This part ties the corner of a wheeled steel base together, where a post stands on the joint of two tubes. The datum is the crossing of both tubes' centrelines, at their top faces.
- The rail is 40 wide and 60 mm high, with 4 mm corner radii. The cross member is 80 mm wide and butts against the rail's inner side, tops flush.
- The post's foot, 120 × 80 mm, stands on this part from 28 to 148 mm inboard. Four M10 bolts pass at 43 and 133 mm inboard, 22 mm either side of the cross member's centreline.
- Upright cheeks in both inside corners are welded underneath. Their outer faces lie 23 mm inboard and 43 mm from the cross member's centreline, joined by a 45° face that cuts 42 mm off each. They end 130 mm along the rail and 100 mm inboard.
- The post brings up to 540 N m about the cross member's axis.
- Indoor use, wiped daily; 240 a year.

The post's moment has to pass from the cross member into the rail, so the joint needs a skin that laps both tubes. I cut it from 3 mm S235 sheet, which welds to the tubes, and give it a single fold.

The flat part runs 148 mm inboard and 40 mm either side, so the post's whole foot stands on one thickness. The four bolts go through 11 mm holes and clamp it to the cross member. Toward the inside corners the outline follows the cheeks' outer faces, which closes the gussets from above.

Along the rail it is 260 mm long, which spreads the moment well beyond the 80 mm cross member. The outer edge folds down the rail's side and ends 56 mm below the top, where the tube's lower corner radius begins. The sheet lies on flat wall down to its edge, but the weld below runs onto the radius. Under a 3 mm leg the tube falls away by 1.4 mm, and the bead has to fill that too. The fold's inside radius of 3 mm clears the tube's 4 mm corner.

Powder coating follows welding.

The part in CadQuery (millimetres):

```python
"""Corner saddle. Lies over the joint of rail and cross member, and is folded down the rail's outer side."""

import cadquery as cq

RAIL_X = 390
RAIL_W = 40
CROSS_W = 80
CORNER_T, CORNER_HALF, CORNER_REACH, GUSSET, CHEEK_H = 3, 130, 100, 42, 56
POST_X = 302
FOOT_L = 120
FOOT_BOLTS = (90, 44)
CLEAR = {3: 3.4, 4: 4.5, 5: 5.5, 6: 6.6, 8: 9, 10: 11, 16: 17.5}

t, inner, side, tongue = CORNER_T, -RAIL_W / 2 - CORNER_T, CROSS_W / 2 + CORNER_T, POST_X - FOOT_L / 2 - RAIL_X
half = [
    (0, CORNER_HALF),
    (inner, CORNER_HALF),
    (inner, side + GUSSET),
    (inner - GUSSET, side),
    (-CORNER_REACH, side),
    (-CORNER_REACH, CROSS_W / 2),
    (tongue, CROSS_W / 2),
]
gusset_corners = cq.selectors.BoxSelector(
    (inner - GUSSET - 1, -side - GUSSET - 1, 0), (inner + 1, side + GUSSET + 1, t)
)

plate = (
    cq.Workplane("XY")
    .polyline(half + [(x, -y) for x, y in half[::-1]])
    .close()
    .extrude(t)
    .edges("|Z").edges(gusset_corners).fillet(9)
    .edges("|Z").edges("<X").fillet(6)
    .edges("|Z").edges(">Y or <Y").edges("<X").fillet(2)
    .faces(">Z")
    .workplane(origin=(POST_X - RAIL_X, 0, t))
    .rarray(*FOOT_BOLTS, 2, 2)
    .hole(CLEAR[10], t)
)

# The section of the bent strip
cheek = (
    cq.Workplane("XZ")
    .moveTo(0, 0)
    .lineTo(RAIL_W / 2 - t, 0)
    .tangentArcPoint((t, -t))
    .lineTo(RAIL_W / 2, -CHEEK_H)
    .lineTo(RAIL_W / 2 + t, -CHEEK_H)
    .lineTo(RAIL_W / 2 + t, -t)
    .tangentArcPoint((-2 * t, 2 * t))
    .lineTo(0, t)
    .close()
    .extrude(CORNER_HALF, both=True)
)

result = plate.union(cheek)
```
